- Job: joins a humanoid's foot plate to its ankle cross, and takes the two rods that tilt the foot.
- Datum: the crossing of the ankle axes. Roll axis along y (heel positive), pitch axis along x, z up.
- Cross: ends at y = ±16.85. 8 mm roll pins run out of it to y = ±28, in bushes 10 outside and 10 long. A thrust washer, 16 x 1, goes at each end.
- Shin fork: two prongs from x = 12.5 to 20.5 each side, rounded 13 about the pitch axis. Above it their front edges lean 12.3 degrees forward of upright, with the foot level. The cross has 0.2 side play each way between them. The foot rolls 15 degrees each way beneath them.
- Rod shaft: 10.04 diameter, 46 long, ends chamfered 0.8, along x, centred at y = -32, z = -14.
- Foot plate: top at z = -32, with M5 holes at x = ±8, y = ±23.
- End stop: at 46 degrees toe-up, a 14 mm rubber sleeve along x lies centred at y = -23, z = 16.
- Loads: each rod 1.3 kN, push or pull, 29 mm either side of the middle.
- 200 pieces a year.

Everything here hangs on the distance between the roll axis and the rod shaft, so one block of 7075 carries both, milled from four sides and anodised.

Two posts, 10 mm thick, hold the roll bushes over their full length. Their inner faces stand at y = ±18, which leaves the cross 0.3 mm of end play between its washers. Rounded 9 mm about the axis, the front post also meets the stop sleeve at the same pitch angle, however the foot is rolled.

The saddle between the posts lies 20 mm below the axis. The prongs reach down 13, and at full roll about 3 mm remains at the saddle's edge. The front post is tighter: at the end stop and full roll, the prongs' front edges would pass square inner edges with under 0.2 mm, less than the cross's side play, and rub. So both inner edges of that post have a 3 mm bevel, which opens the gap to about 1 mm. A double-angle cutter, circling between the posts, cuts both from one side and stays 0.7 mm clear of the thrust washer.

A nose ahead of the front post takes the shaft in a 10 mm bore, a press fit. It is nearly 25 mm wide there. When the rods work against each other they tilt the shaft with about 75 N m, which peaks near 74 MPa in the bore. The base widens to 30 mm, with four M5 threads under the posts.

CAD program (OpenSCAD, mm):

```openscad
// Ankle bracket. Two posts for the roll pins, and a nose for the shaft that the rods push on.

$fn = 96;
eps = 0.01;

LEAD_IN = 0.5;

FOOT_SHAFT_AT = [-32, -14];  // y and z
FOOT_SHAFT_D = 10;
CROSS_HALF = 18;
POST_T = 10;
POST_R = 9;
BRACKET_HALF = 15;
BRACKET_BASE = -32;
ROLL_PIN = 8;
FORK_BEVEL = [-12, -6, 13.5];  // 90 degree cone that bevels the front post's inner edges: y and z of its axis, and its radius at x = BRACKET_HALF

// M5 foot bolts
BOLT_D = 5;
BOLT_PITCH = 0.8;  // ISO 261
THREAD_DEPTH = 12;
DRILL_DEPTH = 14.5;

GAP_FLOOR = -20;
GAP_R = 4;
NOSE_R = 6.5;

y = FOOT_SHAFT_AT[0];
z = FOOT_SHAFT_AT[1];
out = CROSS_HALF + POST_T;

// Side view: y to the right, z up
module side_outline() {
    difference() {
        union() {
            translate([-out, BRACKET_BASE])
                square([2 * out, POST_R - BRACKET_BASE]);
            // nose
            hull() {
                translate([y - 7, BRACKET_BASE])
                    square([POST_T, 1]);
                translate([y - 7 + NOSE_R, z + 7 - NOSE_R])
                    circle(NOSE_R);
                translate([-out, BRACKET_BASE])
                    square([POST_T / 2, z + 7 - BRACKET_BASE]);
            }
        }
        // gap between the posts
        hull() {
            for (s = [-1, 1])
                translate([s * (CROSS_HALF - GAP_R), GAP_FLOOR + GAP_R])
                    circle(GAP_R);
            translate([-CROSS_HALF, 0])
                square([2 * CROSS_HALF, POST_R + 1]);
        }
    }
}

// Front view: x to the right, z up
module front_outline() {
    hull() {
        translate([-BRACKET_HALF, BRACKET_BASE])
            square([2 * BRACKET_HALF, 6]);
        circle(POST_R);
    }
}

// A bore with its lead-in, from a face at z = 0 upward
module seat_bore(d, depth) {
    translate([0, 0, -eps]) {
        cylinder(d = d, h = depth + 2 * eps);
        cylinder(r1 = d / 2 + LEAD_IN + eps, r2 = d / 2, h = LEAD_IN + eps);
    }
}

module tapped_hole() {
    translate([0, 0, -eps]) {
        cylinder(d = BOLT_D, h = THREAD_DEPTH + eps);
        cylinder(d = BOLT_D - BOLT_PITCH, h = DRILL_DEPTH + eps);
    }
}

difference() {
    intersection() {
        rotate([90, 0, 90])
            linear_extrude(2 * BRACKET_HALF, center = true)
                side_outline();
        rotate([90, 0, 0])
            linear_extrude(120, center = true)
                front_outline();
    }

    for (s = [1, -1]) {
        translate([0, s * out, 0])
            rotate([s * 90, 0, 0])
                seat_bore(ROLL_PIN + 2, POST_T);
        // lets the shin's fork past at the end stop and full roll
        translate([s * BRACKET_HALF, FORK_BEVEL[0], FORK_BEVEL[1]])
            rotate([0, -s * 90, 0])
                cylinder(r1 = FORK_BEVEL[2], r2 = 0, h = FORK_BEVEL[2]);
    }

    // no lead-in is cut here: the shaft's own chamfer leads in
    translate([0, y, z])
        rotate([0, 90, 0])
            cylinder(d = FOOT_SHAFT_D, h = 2 * BRACKET_HALF + 2 * eps, center = true);

    for (u = [-8, 8], v = [-1, 1])
        translate([u, v * (CROSS_HALF + POST_T / 2), BRACKET_BASE])
            tapped_hole();
}
```
